Bottom plate of a driverless hospital vehicle, 60 a year. Datum: rear axle centre, x forward, y left, mm. Underside 24 above mopped floors.

- Welded inside walls at x −413 and 1175, y ±290, corners R35. Ribs stand on it at y ±210–220.
- Rear wheels 250 × 55 at (0, ±255).
- Drive wheel 210 × 70 steers about (750, 0). For changing, it is turned across, drawn back 68 and dropped out.
- Cross member at x 430–450, with tabs at y ±90–130.
- A scanner drops through x 1017–1164, y ±70. Its flush hatch hangs from bars at y ±80–115.
- Charging bushes Ø24 at (−305, ±120).
- M6: (−279, ±36), (−260, 0), (158, ±30), (607/913, −202/−266).
- M5: (272/408, 255), (600/750/900, −137/−173), (750, 175/205).

It carries 90 kg of batteries.

Nearly everything here is a hole in a known place, so one laser-cut S235 plate does the job. It welds to its neighbours and is coated with them. At 6 mm it holds six turns of an M6 thread, so no nuts hang into the ground clearance.

The rear bays run to the plate's edge and are 200 long. At the plate's top face the tyre is 162 long, which leaves 19 at each end. They stop 1 mm outside the ribs.

The drive wheel gets a 216 hole for steering, joined to a rectangle that reaches back to x 642. The wheel, drawn back to x 647, then drops out with 3 mm at each side.

Two slots with 0.3 play locate the cross member by its tabs before welding. The scanner's opening is 159 × 210. It is wider than the scanner needs, so that the hatch reaches about 25 mm under each bar and lies flush. Plate corners have R35.5, which keeps them off the walls' bends.

The part in build123d (millimetres):

```python
"""Floor. x and y run from the rear axle's centre; z = 0 is the plate's underside, 101 below that centre."""

from build123d import *

LEFT, RIGHT = 1, -1
SIDES = (RIGHT, LEFT)
FIT_UP = 0.3  # play in a laser-cut hole
TAIL, NOSE, HALF_W, CORNER_R, WALL = -418, 1180, 295, 40, 5
FLOOR_T = 6
INNER_W = HALF_W - WALL
STRINGER_Y = 210
STRINGER_T = 10
BAY_Y = STRINGER_Y + STRINGER_T
MEMBER_T = 20
MID_MEMBER_X = 430
FLOOR_TABS = [(side * 90, side * 130) for side in SIDES]
HATCH_WAY = (1010, 1169, -105, 105)
WHEEL_WAY = 108  # steered hard right, the drive wheel slides off its shaft and drops through the floor
WHEELBASE = 750
PACK_X = 760
PACK_Y = -234
PACK_FEET = (306, 64)
BATTERY_X = 158
CLAMP_ROD_Y = 30
CHARGE_X, CHARGE_Y, CHARGE_HOLE = -305, 120, 24
POWER_Y = -155
SIGNAL_Y = 190
POWER_CLAMP, POWER_CLAMP_AT = (20, 20, 0), [(WHEELBASE + k * 150, POWER_Y) for k in (-1, 0, 1)]
SIGNAL_CLAMP, SIGNAL_CLAMP_AT = (14, 7, 0), [(WHEELBASE, SIGNAL_Y)]
SCANNER_X = (-350, 1112)
SCANNER_BACK = 52
FOOT_SCREWS = [(-19, -36), (-19, 36), (-38, 0)]
JUNCTION_AT = (340, 255)
JUNCTION_SIZE = (150, 40, 22)


def corners(w, h):
    return [(i * w / 2, j * h / 2) for i in SIDES for j in SIDES]


def clamp_ears(clamp, places=((0, 0),)):
    return [(x, y + s * (clamp[0] / 2 + 8)) for x, y in places for s in SIDES]


def window(x0, x1, y0, y1, r=0, mode=Mode.SUBTRACT):
    with Locations(((x0 + x1) / 2, (y0 + y1) / 2)):
        RectangleRounded(abs(x1 - x0), abs(y1 - y0), r, mode=mode) if r else Rectangle(abs(x1 - x0), abs(y1 - y0), mode=mode)


def holes(d, points):
    with Locations(*points):
        Circle(d / 2, mode=Mode.SUBTRACT)


BRACKET_BOLTS = [(SCANNER_X[0] + SCANNER_BACK - u, v) for u, v in FOOT_SCREWS]
PACK_MOUNTS = [(PACK_X + x, PACK_Y + y) for x, y in corners(*PACK_FEET)]
CLAMP_RODS = [(BATTERY_X, side * CLAMP_ROD_Y) for side in SIDES]
JUNCTION_EARS = [(s * (JUNCTION_SIZE[0] / 2 - 7), 0) for s in SIDES]
FLOOR_CLAMP_SCREWS = clamp_ears(POWER_CLAMP, POWER_CLAMP_AT) + clamp_ears(SIGNAL_CLAMP, SIGNAL_CLAMP_AT)

with BuildPart() as floor:
    with BuildSketch():
        window(TAIL + WALL, NOSE - WALL, -INNER_W, INNER_W, CORNER_R - WALL + 0.5, Mode.ADD)
        for side in SIDES:
            window(-100, 100, side * (BAY_Y + 1), side * HALF_W)
        holes(2 * WHEEL_WAY, [(WHEELBASE, 0)])
        window(WHEELBASE - WHEEL_WAY, WHEELBASE + 10, -WHEEL_WAY, WHEEL_WAY, 10)
        window(*HATCH_WAY, 6)
        for tab in FLOOR_TABS:
            window(MID_MEMBER_X - FIT_UP / 2, MID_MEMBER_X + MEMBER_T + FIT_UP / 2, min(tab) - FIT_UP / 2, max(tab) + FIT_UP / 2)
        holes(CHARGE_HOLE + 0.2, [(CHARGE_X, side * CHARGE_Y) for side in SIDES])
        holes(6, BRACKET_BOLTS + PACK_MOUNTS + CLAMP_RODS)
        holes(5, [Vector(JUNCTION_AT) + ear for ear in JUNCTION_EARS] + FLOOR_CLAMP_SCREWS)
    extrude(amount=FLOOR_T)

result = floor.part
```
